Where a round mains cord enters the case of an underwater motor, the gap must be closed while liquid resin is poured inside. Later the cord must not be cut or kinked at the hole.

- Cord: 6.8 mm across, rubber sheathed.
- Hole: 10 mm across, in a plastic wall 2 mm thick. Datum: the wall's outer face.
- It is fitted from inside the case, already threaded on the cord.
- Outside, the cord runs straight and then turns upward on a 23 mm radius, starting 7 mm from the wall.
- A tie on the cord directly behind the part, with the resin, takes the pull. This part carries none.
- Pond water outside, warm resin inside.
- One per motor, 30,000 a year.

Sealing a thin resin, gripping a cord and easing a bend all call for rubber. I press it in EPDM, which lives well in water.

It grips by 0.4 mm at both fits: the bore is 6.4 mm on the 6.8 mm cord, and the neck 10.4 mm in the 10 mm hole. A flange 13 mm across and 2 mm thick lies against the wall's inner face. It stops the part from following the cord outward and dams the resin.

Outside, a sleeve runs 7 mm from the wall, up to where the bend begins. It tapers from 10.4 to 8.8 mm, so it passes the hole from inside and grows softer toward its end. There is no outer flange, since the resin locks the part. The bore is flared at the sleeve's tip, to start the cord. The plug is moulded on the cord, so its bare end enters there, and a square 6.4 mm mouth would catch the 6.8 mm sheath by 0.2 mm all round. The flare, 7.2 mm wide and 0.6 mm deep, clears the sheath by 0.2 mm all round and leaves 0.8 mm of rubber round it.

The model, in CadQuery:

```python
"""Cord grommet. Pushed out through the case's wall from inside; it grips the cord, dams the resin and eases the bend."""

import cadquery as cq

GRIP = 0.4  # interference of soft pieces in their seats, on the diameter
CORD_D = 6.8
CASE_WALL = 2
GROMMET_HOLE, GROMMET_D, GROMMET_FLANGE, GROMMET_L = 10, 13, 2, 7

r, bore, inner = (GROMMET_HOLE + GRIP) / 2, (CORD_D - GRIP) / 2, -CASE_WALL - GROMMET_FLANGE

# the bore is flared at the sleeve's tip, where the cord's bare end enters
grommet = (
    cq.Workplane("XZ")
    .polyline([(bore, inner), (GROMMET_D / 2, inner), (GROMMET_D / 2, -CASE_WALL), (r, -CASE_WALL), (r, 0.5),
               (bore + 1.2, GROMMET_L), (bore + 0.4, GROMMET_L), (bore, GROMMET_L - 0.6)])
    .close()
    .revolve(360, (0, 0), (0, 1))
)

result = grommet
```
